In the wall of a robot's sealed hull sits a bronze nut, and the greased screw that runs through it comes out behind it, toward the electronics; this part must shut the screw off from them. Measured from the rear face of the nut's flange, the nut has a plain tail 28 mm across and 12 long, the 16 mm screw with a 22 mm collar on its end comes back as far as 163 mm, and the next obstacle stands at 168 mm. A second such screw runs alongside with its axis 32 mm away, so each may take up 32 mm in diameter, but only 31.5 mm over the first 5 mm, where it stands between the heads of the four M5 cap screws that hold the flange on a 40 mm circle; there is no load but shaking, at -20 to 60 °C, and we need 60 a year.

This is a long, thin cup that has to slip over the nut's tail and stay clear of everything that turns inside it. I print it from PA12 powder: 60 a year don't pay for a mould, and a deep blind bore with a thin wall is easy to print.

The bore is 28.3, which leaves 0.15 mm all round the tail for adhesive and 3.15 mm round the collar. The outside is 31.2, so the wall is 1.45 and two sleeves side by side keep 0.8 mm between them. Between the flange's screw heads it has only 0.15 mm all round; a print can come out that much too big, so I file the rim where it binds. It is 166 long with a closed end 1.5 thick. The screw's end therefore stops 1.5 mm short of the inside, and the sleeve 2 mm short of the obstacle. The outer edge of the closed end has a 1 mm chamfer.

CAD program (CadQuery, mm):

```python
"""Screw sleeve. z = 0 is the front face of the nut's flange; the rear face, from which the brief measures, is z = -8. The open end lies on it, and the closed end points to -z."""

import cadquery as cq

WIDTH_MAX = 680
TRACK_WIDTH = 76
HULL_INNER = 92
NUT_NOSE = 12
NUT_FLANGE = 8
SCREW_SLEEVE = (31.2, 28.3)
MID_FRONT = 20

WIDTH_SCREW_LENGTH = WIDTH_MAX / 2 - TRACK_WIDTH - MID_FRONT - HULL_INNER + NUT_FLANGE + NUT_NOSE

(outer, inner), end = SCREW_SLEEVE, -WIDTH_SCREW_LENGTH - 2
length = -NUT_FLANGE - end

# it shuts the screw off from the inside of the hull
result = (
    cq.Workplane("XY", origin=(0, 0, end))
    .circle(outer / 2)
    .extrude(length)
    .faces("<Z")
    .edges()
    .chamfer(1)
    .faces(">Z")
    .workplane()
    .hole(inner, length - 1.5)
)
```
